This is the main upper member of a forearm crutch used with a walking exoskeleton. Heights are along the crutch from its tip, with the grip at 922 mm.

A 22.2 mm lower tube slides in from below and reaches to 590 mm. Its 6 mm double-ended spring button is at 500 mm. The grip must come down by at least 250 mm in 25 mm steps. The handle's sleeve, 25.6 mm bore, sits from 882 to 934 mm, with a 4 mm cross rivet at 908 mm, square to the grip. Wires cross from the grip to a box behind at 922 mm, in a 6 mm sleeve.

Above the handle the forearm line leans 17° away from the grip, from 952 mm. A second 22.2 mm tube with a like button slides in there, with three positions 25 mm apart.

The hand puts 1,000 N on the grip, 77 mm from the axis. Both buttons may be turned to suit. Twenty a year.

Bending is greatest at the handle, so I run one tube through it, with no joint there. It is 6061-T6, 25.4 × 1.4 mm: it fits the sleeve and leaves a 22.6 mm bore for the sliding tubes.

The plain tube sees 1,000 × 77/600 = 128 MPa of bending and 1,000/106 = 9 MPa of compression, against a yield of 240. A hole's edge sees about three times the stress around it, so the twelve height holes, from 500 to 775 mm, are turned 90° off the grip's plane, and the lower tube's button with them. A turn of 50° is not enough: the bending stress there is still 0.64 of its peak, and with the handle's full bending the top one would reach about 3 × (0.64 × 128 + 9) = 273 MPa, over yield. At 90° their edges lie 3.1 mm off the line of no bending, and see about 2 × 128 × 3.1/12.7 + 3 × 9 = 90 MPa; a load test must confirm it. The three forearm holes are turned by 90° too.

The tube is bent by 17° over a mandrel, at a 115 mm radius. The bend starts at 934.8 mm, just above the sleeve, so the handle sits on straight tube. The forearm end runs 148 mm on from the corner at 952 mm; its upper 131 mm is straight and holds the three positions.

The button holes are 6.2 mm, the rivet hole 4.2 mm and the wire hole 6.5 mm. All are drilled in a jig after bending.

The model, in OpenSCAD:

```openscad
// Upper tube. One bent tube runs through the handle and on up the forearm. With the height holes at 90 degrees, 1000 N on the grip gives about 90 MPa at their edges; at 50 degrees the top one would pass yield.

$fn = 96;

RIVET_HOLE = 4.2;
OUTER_TUBE = [25.4, 1.4];
CRUTCH_BEND_Z = 952;
CRUTCH_BEND = 17;
CRUTCH_BEND_R = 115;
GRIP_Z = 922;
HANDLE_RIVET = 14;
UPPER_TUBE_START = 465;
FOREARM_END = 148;
BUTTON_HOLE = 6.2;
// the holes lie square to the grip's plane, on the line of no bending
HOLE_TURN = 90;
FOREARM_HOLE_TURN = 90;
UPPER_HOLES = [for (k = [0:11]) 500 + 25 * k];
FOREARM_HOLES = [for (k = [0:2]) 73 + 25 * k];
GRIP_WIRE_HOLE = 6.5;

d = OUTER_TUBE[0];
wall = OUTER_TUBE[1];
bend_steps = 17;
eps = 0.1;

// Round holes through both walls, at heights on the axis; turn 0 runs along x.
module holes(heights, hole_d, turn = 0) {
    for (z = heights)
        translate([0, 0, z])
            rotate([0, 0, turn])
                rotate([0, 90, 0])
                    cylinder(d = hole_d, h = 2 * d, center = true);
}

module forearm() {
    translate([0, 0, CRUTCH_BEND_Z])
        rotate([0, -CRUTCH_BEND, 0])
            children();
}

// A solid bent rod, longer by extra at both ends.
module bent_rod(r, extra = 0) {
    n = $fn;
    bend_start = CRUTCH_BEND_Z - CRUTCH_BEND_R * tan(CRUTCH_BEND / 2);
    end = FOREARM_END + extra;

    // x, z and tilt of each ring along the centre line
    stations = concat(
        [[0, UPPER_TUBE_START - extra, 0]],
        [for (i = [0:bend_steps])
            let (t = CRUTCH_BEND * i / bend_steps)
            [-CRUTCH_BEND_R * (1 - cos(t)), bend_start + CRUTCH_BEND_R * sin(t), t]],
        [[-end * sin(CRUTCH_BEND), CRUTCH_BEND_Z + end * cos(CRUTCH_BEND), CRUTCH_BEND]]
    );
    last = len(stations) - 1;

    polyhedron(
        points = [for (s = stations, j = [0:n - 1])
            let (a = 360 * j / n)
            [s[0] + r * cos(a) * cos(s[2]), r * sin(a), s[1] + r * cos(a) * sin(s[2])]],
        faces = concat(
            [[for (j = [0:n - 1]) j]],
            [for (k = [0:last - 1], j = [0:n - 1])
                let (next = (j + 1) % n)
                [k * n + j, (k + 1) * n + j, (k + 1) * n + next, k * n + next]],
            [[for (j = [0:n - 1]) last * n + n - 1 - j]]
        ),
        convexity = 4
    );
}

difference() {
    bent_rod(d / 2);
    bent_rod(d / 2 - wall, eps);
    holes(UPPER_HOLES, BUTTON_HOLE, HOLE_TURN);
    forearm() holes(FOREARM_HOLES, BUTTON_HOLE, FOREARM_HOLE_TURN);
    holes([GRIP_Z - HANDLE_RIVET], RIVET_HOLE, 90);
    holes([GRIP_Z], GRIP_WIRE_HOLE);
}
```
